A free-standing blast cabinet carries its air controls in the right side of its stand. Design that side. Origin: outer front corner on the floor; x to the left, y rearward, z up.

- Chamber above: lower edge at z 845, flush at x 0, y 0 and y 760
- Front rail, 25 square on the floor, butts at x 220
- Rear floor bar, 30 high, passes inside at y 711 to 756
- Hopper plates inside front and rear fall inward at 52° from z 826
- Control box, 112 x 322, enters the front at x 110, z 610; its M5 studs stand 65 beside and 140 above and below that point
- Side, as (y, z): M24 air union at (125, 316); M6 bolts at (164, 265), (292, 265), (425, 207), (501, 245), (197, 525)
- A strut presses on the rear at x 4 to 24, z 307 to 335, with 1200 N
- 3000 N downward; gritty indoor air
- 150 a year

This side has to carry, enclose and hold the air parts, so I fold it from one sheet: S235, 2 thick, laser cut, four bends, then welded in and powder coated. The side is 760 deep, the front 220 wide to meet the rail, the rear 175.

Level with the control opening, about 2100 mm² of steel is left. 3000 / 2100 = 1.4 MPa, so the folds matter more than the gauge. Returns 25 deep stiffen the free edges, and the front one gives the rail's end a face to weld to. Both are cut back at the top, about 2 clear of the hopper's slope. The rear one starts at 32, above the floor bar. The strut lands within 24 of the side sheet, which takes the push edge-on.

The control opening is 116 x 326, 2 clear of the box all round. Holes are 5.5 for the M5 studs, 6.6 for the M6 bolts and 24.5 for the union, all cut in the flat.

The model, in build123d:

```python
"""Right leg. The origin is the brief's, but x runs to the right here, so the leg lies at x -220 to 0."""

from math import radians, sin, tan
from build123d import *

W, D = 1070, 760
SIDE = W / 2
T = 2
SEAM = 845
WIDE_LEG, NARROW_LEG, RETURN = 220, 175, 25
ANGLE_H = 30
HOPPER_TOP = 826
CONTROL_X = SIDE - WIDE_LEG / 2
CONTROL_Z = 610
RECESS_W = 108
RECESS_H = 310
BEZEL_STUDS = [(x, z) for x in (-65, 65) for z in (-140, 140)]
INLET_Y = 125
INLET_Z = 316
SEPARATOR_Y = 228
SEPARATOR_BOLTS = [(y, -51) for y in (-64, 64)]
BLAST_VALVE_Y, BLAST_VALVE_Z, BLAST_VALVE_BOLTS = 463, 226, [(38, -19), (-38, 19)]
P_CLIP = (197, 525)
M24 = (24, 1.5)
RIGHT = (1, 0, 0)
FRONT = (0, -1, 0)
UP = (0, 0, 1)
CUT = Mode.SUBTRACT


def at(origin, z=UP, x=None):
    return Plane(origin, x_dir=x, z_dir=z).location


def outline(corners):
    """A face through corners (u, v), or (u, v, radius) where one is rounded."""
    if sum(a[0] * b[1] - b[0] * a[1] for a, b in zip(corners, corners[1:] + corners[:1])) < 0:
        corners = corners[::-1]
    points, turns, edges = [Vector(c[:2]) for c in corners], [], []
    for k, (p, corner) in enumerate(zip(points, corners)):
        a, b = ((q - p).normalized() for q in (points[k - 1], points[(k + 1) % len(points)]))
        r, half = corner[2] if len(corner) > 2 else 0, radians(a.get_angle(b)) / 2
        turns.append([p + a * (r / tan(half)), p + (a + b).normalized() * (r / sin(half) - r), p + b * (r / tan(half))] if r else [p])
    for turn, following in zip(turns, turns[1:] + turns[:1]):
        if len(turn) == 3:
            edges.append(Edge.make_three_point_arc(*turn))
        if (following[0] - turn[-1]).length > 1e-6:
            edges.append(Edge.make_line(turn[-1], following[0]))
    return Face(Wire(edges))


def beside(before, p, after, gap):
    """The corner of a parallel path, gap to the left."""
    a, b = ((Vector(v[:2]) - Vector(u[:2])).normalized() for u, v in ((before, p), (p, after)))
    mitre = Vector(UP).cross(a + b) * (gap / (1 + a.dot(b)))
    return p[0] + mitre.X, p[1] + mitre.Y


def folded(path, t=T):
    """The section of a bent sheet, whose metal lies left of the path; a third number is a rolled inner radius."""
    ends = [tuple(2 * u - v for u, v in zip(p[:2], q[:2])) for p, q in ((path[0], path[1]), (path[-1], path[-2]))]
    near, far = [], []
    for a, p, b in zip([ends[0], *path], path, [*path[1:], ends[1]]):
        turn = round((p[0] - a[0]) * (b[1] - p[1]) - (p[1] - a[1]) * (b[0] - p[0]), 3)
        r = p[2] if len(p) > 2 else t
        near.append((*p[:2], r + t * (turn > 0) if turn else 0))
        far.append((*beside(a, p, b, t), r + t * (turn < 0) if turn else 0))
    return outline(near + far[::-1])


def span(u0, v0, u1, v1, r=0):
    return [(u0, v0, r), (u1, v0, r), (u1, v1, r), (u0, v1, r)]


def oblong(w, h, r=0, grow=0):
    return outline(span(-w / 2 - grow, -h / 2 - grow, w / 2 + grow, h / 2 + grow, r + grow if r else 0))


def disc(d):
    return Face(Wire.make_circle(d / 2))


def pad(face, height, plane=Plane.XY, spots=((0, 0),), mode=Mode.ADD, both=False):
    """Extrudes a sketch from a plane, once at each spot."""
    extrude([face.moved(plane.location * Pos(*spot)) for spot in spots], amount=height, both=both, mode=mode)


def pierce(face, plane=Plane.XY, spots=((0, 0),), reach=8):
    """Cuts a sketch through the sheet that lies at a plane."""
    pad(face, 2 * reach, plane.offset(-reach), spots, CUT)


CONTROL_AT = at((CONTROL_X, 0, CONTROL_Z), FRONT, RIGHT)


def leg(path):
    """A folded channel whose returns are notched for the hopper and the rear floor angle."""
    pad(folded(path), SEAM)
    notch = [(-1, SEAM), (-1, HOPPER_TOP - 6), (2 * T, HOPPER_TOP - 6), (RETURN, HOPPER_TOP - 33), (RETURN, SEAM)]
    for x, y in (path[0], path[-1]):
        edge, rear = Plane.YZ.offset(x), y > D / 2
        pierce(outline([(D - u if rear else u, z) for u, z in notch]), edge, reach=2 * T)
        if rear:
            pierce(outline(span(D - RETURN, 0, D, ANGLE_H + 2)), edge, reach=2 * T)


def side_bolts():
    """y and z of the bolts of the separator and the blast valve in the right leg."""
    return [(SEPARATOR_Y + y, INLET_Z + z) for y, z in SEPARATOR_BOLTS] + [(BLAST_VALVE_Y - u, BLAST_VALVE_Z + v) for u, v in BLAST_VALVE_BOLTS]


with BuildPart() as p:
    leg([(-WIDE_LEG, RETURN), (-WIDE_LEG, 0), (0, 0), (0, D), (-NARROW_LEG, D), (-NARROW_LEG, D - RETURN)])
    controls = Plane(Pos(-SIDE, 0) * CONTROL_AT)
    pierce(oblong(RECESS_W + 8, RECESS_H + 16, 2), controls)
    pierce(disc(5.5), controls, BEZEL_STUDS)
    pierce(disc(M24[0] + 0.5), Plane.YZ, [(INLET_Y, INLET_Z)])
    pierce(disc(6.6), Plane.YZ, [*side_bolts(), P_CLIP])

result = p.part
```
